We need a cover for the shoulder of a welding robot arm, 1,000 a year. It closes a round service mouth in a cast aluminium housing. The mouth's machined face is the datum. The opening is 180 mm across, the housing's rim 220 mm, and eight M4 threads, 8 mm deep, stand every 45° on a 196 mm circle.

A nitrile gasket, 1 mm thick, lies between; it has a 182 mm bore and a 211 mm outside, and should be squeezed to 0.8 mm. Plugs and loops of wire stand up to 25 mm above the face, within 70 mm of the centre.

People work beside the arm and will bump into this cover. It gets weld spatter and wash-down, and must keep water out at a depth of 1 m, which presses on it with about 350 N. Service staff take it off with a plain hex key.

The cover needs room inside, a smooth outside and even pressure on its gasket. A dome gives the first two and carries the water's 350 N mostly as compression. I make it 212 mm across and 62 mm high, with a 4 mm wall that thins to about 3.7 mm on the dome's flank.

A thousand a year pays for a permanent mould, so it is gravity die cast in A356, then milled and painted. The dome leaves its rim leaning 10° inward, which serves as draft.

Screw heads on the outside would catch sleeves. They sit in four arc-shaped pockets, two screws to each, sunk to a ledge 5 mm above the gasket. The pockets are open at the rim. Their inner wall clears the 7 mm heads by 1 mm and leans back 3°, so a straight key reaches every screw. The inside follows the pockets at a wall's thickness, so the metal under the heads is solid down to the gasket. An M4 x 12 then bites 12 − 5 − 0.8 = 6.2 mm into the housing.

People will bump into the pockets, and sharp edges there could cut them. So the edges of the pockets' mouths and the outer edges of their ledges are rounded to 2 mm; on the ledges, the rounding stays over 1 mm clear of the screw heads. The ledges' rims lie just inside the dome's flank, so the rounding of the mouths runs out over them and leaves no sharp corner.

The model, in build123d:

```python
"""Shoulder cover. z = 0 is its underside, on the squeezed gasket, 0.8 mm above the housing's machined face; +z points out of the housing."""

import math
from dataclasses import dataclass
from build123d import *

CLEAR = {2.5: 2.7, 3: 3.4, 4: 4.5, 5: 5.5, 6: 6.6, 8: 9, 12: 14}
HEAD_D = {2.5: 4.5, 3: 5.5, 4: 7, 5: 8.5, 6: 10, 8: 13, 12: 18}
DOWN = (Align.CENTER, Align.CENTER, Align.MAX)


def polar(radius, angle):
    return radius * math.cos(math.radians(angle)), radius * math.sin(math.radians(angle))


def axis(origin, out, side):
    return Plane(origin, x_dir=side, z_dir=out)


RISE = (0, 0, 1)


@dataclass(eq=False)
class Lid:
    """A screwed dome on a flat gasket."""

    face: Plane  # on its casting
    dome: list  # (radius, height) from the rim to the crown
    screw_r: float
    scallops: list  # (angle of the first screw, angle of the last)
    opening_r: float
    wall: float = 4
    shifts: tuple = ()  # along x, of each section of a dome that leans
    m: int = 4

    def __post_init__(lid):
        lid.turns = sorted({a for pair in lid.scallops for a in pair})


def slanted(angle, height, shift, side):
    """A housing's mouth, in the housing's own frame: its normal leans from the z axis toward +x."""
    normal = Vector(math.sin(math.radians(angle)), 0, side * math.cos(math.radians(angle)))
    along = Vector(side * normal.Z, 0, -side * normal.X)
    return Plane(normal * height + along * shift, x_dir=along, z_dir=normal)


LEDGE = 5
SCALLOP_R = 10
SCALLOP_DRAFT = 3
DOME_FLARE = 10
WELL_LIP = 2.5  # the mouth of a round screw well is rounded, so that its outer lip ends this thick
POCKET_EDGE_R = 2  # on the mouth of an arc-shaped pocket and the outer edge of its ledge, which people bump into
LEDGE_BACK = 0.1  # the ledges' rims start this far inside the dome's, so that the mouths' rounding runs out over them
SEAM_TURN = 65  # the dome's seam lies between the pockets, so that it crosses no mouth
SHOULDER_LID = Lid(slanted(44, 34, -1, 1), [(106, 0), (101, 13), (84, 34), (50, 54), (0, 62)], 98, [(a, a + 45) for a in range(0, 360, 90)], 90)
WRIST_LID = Lid(slanted(28.5, 38, -9, -1), [(74.5, 0), (70.5, 30), (60, 60), (42, 85), (27, 96), (15, 100.5)], 68, [(a - 60, a) for a in range(0, 360, 120)], 60,
                wall=5, shifts=(0, -2.5, -10, -16, -17, -17))
PORT_M = 16
PORT_SEAT_D = 23
LAMP_D = 30
LAMP_FACE, RESUME_FACE = Plane(Pos(-17, 0, 100)), Plane(Pos(44.5, -9.5, 64) * Rot(0, 0, -10) * Rot(0, 50, 0))  # on the wrist cover


def holes(plane, spots, d, depth):
    """Holes that go down from the plane."""
    with Locations(*[plane * Pos(*spot) for spot in spots]):
        Cylinder(d / 2, depth, align=DOWN, mode=Mode.SUBTRACT)


def dome(lid, wall=0):
    """A lid's outside or, with a wall, the room under it; both go round the screws' scallops."""
    rim, crown = lid.dome[0][0], lid.dome[-1][1]
    points = [(r * (1 - wall / rim), z * (1 - wall / crown)) for r, z in lid.dome]
    with BuildPart() as body:
        if lid.shifts:
            for (r, z), x in zip(points, lid.shifts):
                with BuildSketch(axis((x, 0, z), RISE, (*polar(1, 150), 0))):
                    Circle(r)
            loft()
        else:
            with BuildSketch(axis((0, 0, 0), (*polar(1, SEAM_TURN - 90), 0), (*polar(1, SEAM_TURN), 0))):
                with BuildLine():
                    Spline(*points, tangents=[polar(1, 90 + DOME_FLARE), (-1, 0)])
                    Polyline(points[-1], (0, 0), points[0])
                make_face()
            revolve(axis=Axis.Z)
        for first, last in lid.scallops:
            small = SCALLOP_R if last > first else HEAD_D[lid.m] / 2 + 1
            middle, rise = lid.screw_r + small - HEAD_D[lid.m] / 2 - 1, crown + wall
            lean = math.tan(math.radians(SCALLOP_DRAFT))
            through = LEDGE + 1 if last > first and not wall else 0  # an arc-shaped pocket first goes right through the rim
            for z, r in ((LEDGE - 2 * wall - through, small + wall - through * lean), (rise, small + wall + rise * lean)):
                with BuildSketch(Plane.XY.offset(z)):
                    if last > first:
                        SlotArc(Edge.make_circle(middle, start_angle=first, end_angle=last), 2 * r)
                    else:
                        with Locations(Rot(0, 0, first) * Pos(middle, 0)):
                            Circle(r)
            loft(ruled=True, mode=Mode.SUBTRACT)
        if not wall:
            skin = body.faces().sort_by(SortBy.AREA)[-1]
            if all(first == last for first, last in lid.scallops):
                fillet([edge for mouth in skin.inner_wires() for edge in mouth.edges()], WELL_LIP / 2)
            else:  # the mouths' edges lie between the underside and the crown, which the seam reaches
                fillet([edge for edge in skin.edges() if (edge @ 0.5).Z > 1 and max((edge @ 0).Z, (edge @ 1).Z) < crown - 1], POCKET_EDGE_R)
                (foot, _), (flank, height) = lid.dome[:2]
                r = foot - LEDGE_BACK
                with BuildPart() as ledges:  # one disc, which shows only in the pockets
                    with Locations((0, 0, LEDGE)):
                        Cone(r, r - LEDGE * (foot - flank) / height, LEDGE, align=DOWN)
                    fillet(ledges.edges().group_by(Axis.Z)[-1], POCKET_EDGE_R)
    return body.part


def lid_spots(lid):
    return [polar(lid.screw_r, a) for a in lid.turns]


def port(seat, seat_d, wall):
    """A spot face with a fine thread through the wall."""
    holes(seat.offset(8), [(0, 0)], seat_d, 8)
    holes(seat, [(0, 0)], PORT_M, wall)


lid = SHOULDER_LID

with BuildPart() as cover:
    add(dome(lid))
    add(dome(lid, lid.wall), mode=Mode.SUBTRACT)
    holes(Plane.XY.offset(LEDGE), lid_spots(lid), CLEAR[lid.m], LEDGE)
    if lid is WRIST_LID:
        port(LAMP_FACE, LAMP_D + 1, 9)
        port(RESUME_FACE, PORT_SEAT_D, 9)

result = cover.part
```
